Background: this is the link between the shoulder and elbow of a table-top servo arm that lifts 150 g. Datum: shoulder axis, x along the link, y left, z up when the link points forward.
- Shoulder servo: driven horn facing right at y −19.2, idler facing left at y 18. Both are 19.95 across with four M3 threads on a 14 mm circle. The idler can be pushed 0.4 mm inward. The driven horn's centre screw has a head 5.7 mm across, which stands out 1.65 mm, to y −20.85.
- Elbow servo: shaft along y at x 112.57, z −28. The case runs up to z 7.1, 24.7 mm along x, with mounting faces at y ±16. A ridge stands out beyond each: on the right to y −17.2, 14 mm wide and up to z 5; on the left to y 17.8, 18.3 mm wide and up to z 2. Screw holes at x 112.57 ±10.25: z 1 on the right, z 4.75 on the left.
- The folded forearm lies parallel below, its near face at z −16, and needs a stop there.
- Stall torque at either joint is 2.9 N·m.
- The link's weight loads the shoulder servo.
- Must fit a 180 mm square. Indoors. 1000 a year, revised yearly.

Bending in the vertical plane rules this link, so it is 24 mm deep along its whole length. It is a PLA print, made lying down: the strands run along the link, and the servo pocket opens upward. Yearly changes rule out moulds.

A fork 63.4 mm wide spans the horns. Only the right cheek takes torque. It is 11.4 mm thick, and at stall it sees under 4 MPa across its screw pockets, taken as solid.

Toward the elbow the link narrows to 47 mm. A slot 23 mm wide removes weight between two 12 mm rails, which still see only 2900 / (24 × 24² / 6) = 1.3 MPa.

The elbow servo slides in from below and is held by four small screws. The pocket's far end is open, while its cheeks and top wall run on to x 130.

A tab on the left of the underside, 3.9 mm high, meets the folded forearm. The overall length is 142 mm.

CAD program (CadQuery, mm):

```python
"""Upper arm."""

import math
import cadquery as cq

ELBOW_X, ELBOW_Z = 112.57, -28
SERVO_NOSE = 10.1
SERVO_TAIL = 35.1
SERVO_W = 24.7
SERVO_CORE = 14.5
SERVO_DECK = 16
TOP_RIDGE = (10.4, 33, 14, 17.2)  # from, to, width, height
REAR_RIDGE = (16.5, 30, 18.3, 17.8)
MOUNT_PITCH = 20.5
MOUNT_TOP = 29
MOUNT_REAR = 32.75
HORN_PCD = 14
HORN_FACE = 19.2
HORN_PLATE = 2.5
IDLER_PLATE = 2.1
IDLER_H = 3.1
FORK_PLAY = 0.4
IDLER_FACE = SERVO_CORE + IDLER_H + FORK_PLAY
M3_POCKET = 4.8
M3_LENGTH = 6
M3_CLOSE, M3_CLEAR = 3.2, 3.4  # on the driven horn, for little backlash; on the idler, so that its screws find their threads
HORN_SEAT, IDLER_SEAT = HORN_FACE - HORN_PLATE + M3_LENGTH, IDLER_FACE - IDLER_PLATE + M3_LENGTH  # heads lie here, so that the tips end flush with the horns
SMALL_CLEAR = 2.2
SMALL_POCKET = 4.2
SMALL_SEAT = 19.5  # a servo screw's head, from the servo's middle: 4.5 of thread in the case
FIT = 0.15  # a side, where a servo slides in
DECK_PLAY = 0.2  # behind a servo, whose horn side is screwed down first
LEAD_IN = 0.5
SEAT_D, SEAT_DEPTH, SEAT_RIM, SEAT_LIP = 20.3, 0.8, 23, 17  # open recess with a lip that centres a horn
SEAT_RAMP = 0.75  # lead-in round a seat's leading half
WAY_W, WAY_DEPTH = 6.1, 1.9
HEAD_WAY = [(0, WAY_W / 2), (0.6, WAY_W / 2), (WAY_DEPTH, WAY_W / 4)]  # depth, half width
FUNNEL, FUNNEL_DEPTH = [(-12, 5.2), (-7.5, 3)], 1.4  # leads the head of the driven horn's centre screw into its way
DRIVER_HOLE = 3.2
FORK_GAP = 20.3  # from the middle to a fork's inner face
SOFT = 1  # radius of small edges
THROUGH = 120
ARM_R = 12
UPPER_L, UPPER_FORK, UPPER_WAIST, UPPER_EDGE = 130, 31.7, 23.5, 3.5
UPPER_TAPER = ((53, 88), (33, 68))  # from and to, on the top face and on the underside
CROTCH = [(-20, FORK_GAP), (26, FORK_GAP, 15), (52, 7.5, 10.5)]
SLOT_X, SLOT_W, SLOT_EDGE = 74, 23, 1.2
TAB_X, TAB_Y, TAB_H = (35, 44), (19, 27), 3.9  # the folded forearm rests on it


def both(half):
    """A symmetric outline from its half."""
    return [*[(u, -v, *r) for u, v, *r in half], *reversed(half)]


def outline(corners):
    """A sketch through the corners, rounded where they have a radius."""
    points = [c[:2] for c in corners]
    sketch = cq.Sketch().polygon([*points, points[0]])
    for u, v, *radius in corners:
        if radius:
            nearest = cq.selectors.NearestToPointSelector((u, v, 0))
            sketch = sketch.vertices(nearest).fillet(radius[0]).reset()
    return sketch


def teardrops(places, d, point):
    """Holes with a tip toward point (degrees), which print lying without support."""
    r = d / 2
    square = [(0, 0), (r, 0), (r, r), (0, r), (0, 0)]
    return cq.Sketch().push(places).circle(r).polygon(square, angle=point - 45).reset().clean()


def face_of(servo, height):
    """The plane at a height on a servo or horn, looking outward, x kept."""
    return cq.Plane(servo.origin + servo.zDir * height, servo.xDir, servo.zDir * math.copysign(1, height))


HORN_PITCH = HORN_PCD / math.sqrt(2)
HORN_HOLES = [(u * HORN_PITCH / 2, v * HORN_PITCH / 2) for u in (-1, 1) for v in (-1, 1)]
TOP_MOUNTS = [(-MOUNT_TOP, -MOUNT_PITCH / 2), (-MOUNT_TOP, MOUNT_PITCH / 2)]
REAR_MOUNTS = [(-MOUNT_REAR, -MOUNT_PITCH / 2), (-MOUNT_REAR, MOUNT_PITCH / 2)]
SERVO_3 = cq.Plane((ELBOW_X, 0, ELBOW_Z), (0, 0, -1), (0, -1, 0))
PITCH_HORNS = cq.Plane.named("XZ")


def servo_room(tail, width, height):
    """A block from the servo's middle to a height, between its nose and tail."""
    return (
        cq.Workplane(SERVO_3)
        .moveTo((SERVO_NOSE - tail) / 2, 0)
        .rect(SERVO_NOSE + tail, width)
        .extrude(height)
    )


def cut_servo_pocket(part):
    """The servo's room with grooves for its ridges, open along the way it slides in, with a lead-in."""
    width = SERVO_W + 2 * FIT
    pocket = servo_room(SERVO_TAIL + FIT, width, SERVO_DECK)
    pocket = pocket.union(servo_room(SERVO_TAIL + FIT, width, -SERVO_DECK - DECK_PLAY))
    for (_, tail, ridge, height), way in ((TOP_RIDGE, 1), (REAR_RIDGE, -1)):
        pocket = pocket.union(servo_room(tail + 2 * FIT, ridge + 2 * FIT, way * (height + 2 * FIT)))
    flared = (
        cq.Workplane("XY", origin=(ELBOW_X, 0, -ARM_R))
        .rect(width + 2 * LEAD_IN, 2 * (SERVO_DECK + LEAD_IN))
        .extrude(2 * LEAD_IN, taper=45)
    )
    return part.cut(pocket).cut(flared)


def cut_servo_screws(part):
    """Clearance holes and head pockets for the small screws in the servo's tail."""
    for way, places in ((1, TOP_MOUNTS), (-1, REAR_MOUNTS)):
        holes = (
            cq.Workplane(face_of(SERVO_3, way * SERVO_DECK))
            .pushPoints(places)
            .circle(SMALL_CLEAR / 2)
            .extrude(SMALL_SEAT - SERVO_DECK)
        )
        heads = (
            cq.Workplane(face_of(SERVO_3, way * SMALL_SEAT))
            .placeSketch(teardrops(places, SMALL_POCKET, 0))
            .extrude(THROUGH / 4)
        )
        part = part.cut(holes).cut(heads)
    return part


def add_horn_bosses(part):
    """Bosses from a fork's inner faces to the horn and the idler, each with a lip on the link's side."""
    boss = (
        cq.Sketch()
        .circle(SEAT_RIM / 2)
        .push([(SEAT_RIM / 4, 0)])
        .rect(SEAT_RIM / 2, SEAT_LIP, mode="i")
        .reset()
        .circle(SEAT_D / 2 - FIT)
        .clean()
    )
    for height in (HORN_FACE, -IDLER_FACE):
        part = part.union(
            cq.Workplane(face_of(PITCH_HORNS, height))
            .workplane(offset=-SEAT_DEPTH)
            .placeSketch(boss)
            .extrude(SEAT_DEPTH + FORK_GAP - abs(height) + FIT)
        )
    return part


def cut_horn_seats(part):
    """A fork's recesses, open toward its end so that it slides over the horns, with their lead-ins and screw holes."""
    rim = SEAT_D / 2
    seat = outline(both([(-SEAT_RIM, rim), (rim, rim, rim - 0.01)]))
    ramp = [(rim - SEAT_RAMP - FIT, -FIT), (rim, -FIT), (rim, SEAT_RAMP)]
    for height, heads, hole, point in (
        (HORN_FACE, HORN_SEAT, M3_CLOSE, -90),
        (-IDLER_FACE, -IDLER_SEAT, M3_CLEAR, 90),
    ):
        face = face_of(PITCH_HORNS, height)
        part = part.cut(cq.Workplane(face).placeSketch(seat).extrude(-SEAT_DEPTH))
        part = part.cut(
            cq.Workplane(cq.Plane(face.origin, face.yDir, face.xDir))
            .polyline(ramp)
            .close()
            .revolve(180, (0, 0, 0), (0, 1, 0))
        )
        part = part.cut(cq.Workplane(face).pushPoints(HORN_HOLES).circle(hole / 2).extrude(M3_LENGTH))
        part = part.cut(
            cq.Workplane(face_of(PITCH_HORNS, heads))
            .placeSketch(teardrops(HORN_HOLES, M3_POCKET, point))
            .extrude(THROUGH / 6)
        )
    face = face_of(PITCH_HORNS, HORN_FACE)
    way = cq.Plane(face.origin + face.xDir * (WAY_W / 2), face.zDir, face.xDir)
    part = part.cut(cq.Workplane(way).polyline(both(HEAD_WAY)).close().extrude(-SEAT_RIM))
    part = part.cut(cq.Workplane(face).polyline(both(FUNNEL)).close().extrude(FUNNEL_DEPTH))
    driver = teardrops([(0, 0)], DRIVER_HOLE, -90)
    return part.cut(cq.Workplane(face).placeSketch(driver).extrude(THROUGH / 6))


def forked_bar(slot_end):
    """A long link: round at its fork, its sides narrowing from fork to waist, with a slot toward the servo."""
    def plan(start, end):
        return both([(-2 * ARM_R, UPPER_FORK), (start, UPPER_FORK), (end, UPPER_WAIST), (UPPER_L, UPPER_WAIST)])

    def on_rim(e):
        return abs(e.Center().z) > ARM_R - 0.01 or e.Center().x < 0

    def inner(e):
        x, y = e.Center().x, abs(e.Center().y)
        return x < slot_end - 0.1 and y < (FORK_GAP if x < SLOT_X - ARM_R * 2 else SLOT_W / 2) + 0.01

    profile = (
        cq.Workplane("XZ")
        .moveTo(0, -ARM_R)
        .lineTo(UPPER_L, -ARM_R)
        .lineTo(UPPER_L, ARM_R)
        .lineTo(0, ARM_R)
        .threePointArc((-ARM_R, 0), (0, -ARM_R))
        .close()
        .extrude(THROUGH, both=True)
    )
    bar = (
        cq.Workplane("XY", origin=(0, 0, ARM_R))
        .polyline(plan(*UPPER_TAPER[0]))
        .close()
        .workplane(offset=-2 * ARM_R)
        .polyline(plan(*UPPER_TAPER[1]))
        .close()
        .loft(ruled=True)
        .intersect(profile)
    )
    bar = bar.edges().filter(lambda e: on_rim(e) and abs(e.Center().y) > UPPER_WAIST - 0.1).fillet(UPPER_EDGE)
    slot = both([(SLOT_X, SLOT_W / 2, SLOT_W / 2 - 0.1), (slot_end, SLOT_W / 2)])
    for opening in (both(CROTCH), slot):
        bar = bar.cut(cq.Workplane("XY").placeSketch(outline(opening)).extrude(ARM_R, both=True))
    return bar.edges().filter(lambda e: on_rim(e) and inner(e)).fillet(SLOT_EDGE)


arm = forked_bar(ELBOW_X - SERVO_W / 2).faces(">X").edges().fillet(2 * SOFT)

tab = (
    cq.Workplane("XY", origin=(0, 0, -ARM_R - TAB_H))
    .moveTo(sum(TAB_X) / 2, sum(TAB_Y) / 2)
    .rect(TAB_X[1] - TAB_X[0], TAB_Y[1] - TAB_Y[0])
    .extrude(TAB_H + UPPER_EDGE)
    .edges("|Z")
    .fillet(2)
    .faces("<Z")
    .edges()
    .fillet(SOFT)
)
arm = arm.union(tab)

arm = cut_servo_pocket(arm)
open_end = cq.Workplane("XY", origin=(ELBOW_X, -SERVO_DECK, -ARM_R)).box(
    UPPER_L - ELBOW_X,
    2 * SERVO_DECK + DECK_PLAY,
    ELBOW_Z + SERVO_TAIL + FIT + ARM_R,
    centered=False,
)
arm = arm.cut(open_end)
arm = cut_servo_screws(arm)
arm = add_horn_bosses(arm)
arm = cut_horn_seats(arm)

result = arm
```
